Function: a servo turns this crank through 150° to raise a drone's leg. With the leg down, the crank also holds the landing load, which the servo must not feel. Heights are from the underside of the servo's ears, along its output axis.

- Servo output: 25-tooth spline, 5.9 mm over the teeth, from 11.6 to 15.4, with an M3 screw in its end.
- A plain bearing of 12 mm bore surrounds the axis from 12.5 to 32.
- The link's pin is an M5 screw, 21 mm from the axis. The sleeve round it stands at height 37.9, and the link's middle is at 39.5.
- A landing pushes 1,500 N through the link, nearly in line with the crank.
- A fixed stop meets the arm's flank 14 mm from the axis.
- 6,000 a year; must not rust in damp air.

The link pushes 7.5 mm beyond the bearing's end, so the crank needs a journal that takes the tilt; then the spline only turns it. The journal is 11.95 mm across and 20.4 mm long. A 7 mm well runs down it to the servo's screw. At the bearing's end, 1,500 × 7.5 = 11.3 N m on the hollow section of 148 mm³ gives 76 MPa.

The arm is 5 mm thick and tapers from 7.5 to 5 mm radius. The link sits 4.6 mm off its middle plane, which, with the push itself, gives roughly 180 MPa. That and wear at the stop call for hardened steel, 42CrMo4.

Milling the inner spline and the well would be slow, so the crank is metal injection moulded with both in place. It is then tapped M5 in an 8 mm boss, hardened, ground on the journal, and blackened and oiled against rust.

The part in build123d (millimetres):

```python
"""Servo crank."""

import math
from collections import namedtuple
from build123d import *

SEAT_DRAFT = 0.6  # moulded faces that guide or bear
FIT = 0.05  # the journal is ground this much under its bearing's bore
Bush = namedtuple("Bush", "d bore length flange", defaults=(0,))
CLEAR_3 = 3.2
GEAR_HALF = 35
SERVO_EAR_T = 2.5
SPLINE_D, SPLINE_ROOT, SPLINE_TEETH, SPLINE_Z = 5.9, 5.3, 25, (11.6, 15.4)  # 25T servo spline
FRAME_H = 22
JOURNAL_Z = (-7.5, 12)
SERVO_Y = -GEAR_HALF - FRAME_H - SERVO_EAR_T
CRANK = 21
CRANK_HUB = 12
CRANK_ENDS = (7.5, 5)
LINK_PIN = 5
LINK_T = 3
LINK_EYE = 7
LINK_Y = -20
LINK_PLAY = 0.1
LINK_BUSH = Bush(LINK_EYE - FIT, LINK_PIN + 0.1, LINK_T + 2 * LINK_PLAY)
Z = Vector(0, 0, 1)
SIDES = (1, -1)
CUT = Mode.SUBTRACT
Bore = namedtuple("Bore", "at along d depth mouth ream tap", defaults=(0, False, 0))


def tan(degrees):
    return math.tan(math.radians(degrees))


def polar(r, degrees):
    return (r * math.cos(math.radians(degrees)), r * math.sin(math.radians(degrees)))


def rod(d, a, b, draft=0, mode=Mode.ADD):
    """A round bar from a to b, which narrows toward b by its draft."""
    a, b = Vector(a), Vector(b)
    length, foot = (b - a).length, (Align.CENTER, Align.CENTER, Align.MIN)
    with Locations(Plane(a, z_dir=b - a)):
        if draft:
            Cone(d / 2, d / 2 - length * tan(draft), length, align=foot, mode=mode)
        else:
            Cylinder(d / 2, length, align=foot, mode=mode)


def turned(points, mode=Mode.ADD):
    """An outline of (radius, z) revolved about z."""
    with BuildSketch(Plane.XZ) as outline:
        Polygon(*points, align=None)
    revolve(outline.sketch, Axis.Z, mode=mode)


def drill(holes):
    for hole in holes:
        r, edge = hole.d / 2, max(hole.mouth, hole.d) / 2
        with BuildSketch(Plane.XZ) as outline:
            Polygon((0, -0.5), (edge, -0.5), *([(edge, 0), (r, edge - r)] if hole.mouth else []), (r, hole.depth), (0, hole.depth + r / tan(59)), align=None)
        add(Plane(hole.at, z_dir=hole.along).location * Solid.revolve(outline.sketch.face(), 360, Axis.Z), mode=CUT)


def lozenge(ends):
    """The outline round circles (x, y, radius), each joined to the next by their common tangent."""
    with BuildSketch() as outline:
        for (x0, y0, r0), (x1, y1, r1) in zip(ends, ends[1:]):
            a, b = Vector(x0, y0), Vector(x1, y1)
            turn = math.degrees(math.acos((r0 - r1) / (b - a).length))
            left, right = ((b - a).normalized().rotate(Axis.Z, s * turn) for s in SIDES)
            Polygon(a + right * r0, b + right * r1, b + left * r1, a + left * r0, align=None)
        for x, y, r in ends:
            with Locations((x, y)):
                Circle(r)
    return outline.sketch


def spline_section():
    with BuildSketch() as section:
        Polygon(*[polar((SPLINE_ROOT if k % 2 else SPLINE_D) / 2, k * 180 / SPLINE_TEETH) for k in range(2 * SPLINE_TEETH)], align=None)
    return section.sketch


CRANK_END, CRANK_FACE, CRANK_WELL = SPLINE_Z[0] + 0.4, SPLINE_Z[1] + 1.5, 7
CRANK_WEB = FRAME_H + SERVO_EAR_T - JOURNAL_Z[0] + 0.4
CRANK_BOSS = LINK_Y - LINK_BUSH.length / 2 - SERVO_Y
CRANK_HOLES = [Bore((CRANK, 0, CRANK_BOSS), -Z, LINK_PIN, CRANK_BOSS - CRANK_WEB + 1.5, tap=LINK_PIN)]


def crank_moulding(stock=0):
    """In the servo's coordinates; stock lies on the journal."""
    r = (CRANK_HUB - FIT) / 2 + stock
    with BuildPart() as crank:
        turned([(0, CRANK_END), (r - 0.5, CRANK_END), (r, CRANK_END + 0.5), (r, CRANK_WEB), (0, CRANK_WEB)])
        extrude(Pos(0, 0, CRANK_WEB) * lozenge([(0, 0, CRANK_ENDS[0]), (CRANK, 0, CRANK_ENDS[1])]), amount=CRANK_BOSS - CRANK_WEB - 0.5, dir=Z, taper=SEAT_DRAFT)
        rod(8, (CRANK, 0, CRANK_WEB), (CRANK, 0, CRANK_BOSS))
        with BuildSketch(Plane.XY.offset(CRANK_END)):
            add(spline_section())
        extrude(amount=SPLINE_Z[1] - CRANK_END, mode=CUT)
        rod(CLEAR_3, Z * CRANK_END, Z * CRANK_FACE, mode=CUT)
        rod(CRANK_WELL, Z * CRANK_BOSS, Z * CRANK_FACE, SEAT_DRAFT, CUT)
    return crank.part


blank = crank_moulding()
holes = CRANK_HOLES

with BuildPart() as piece:
    add(blank)
    drill(holes)

result = piece.part
```
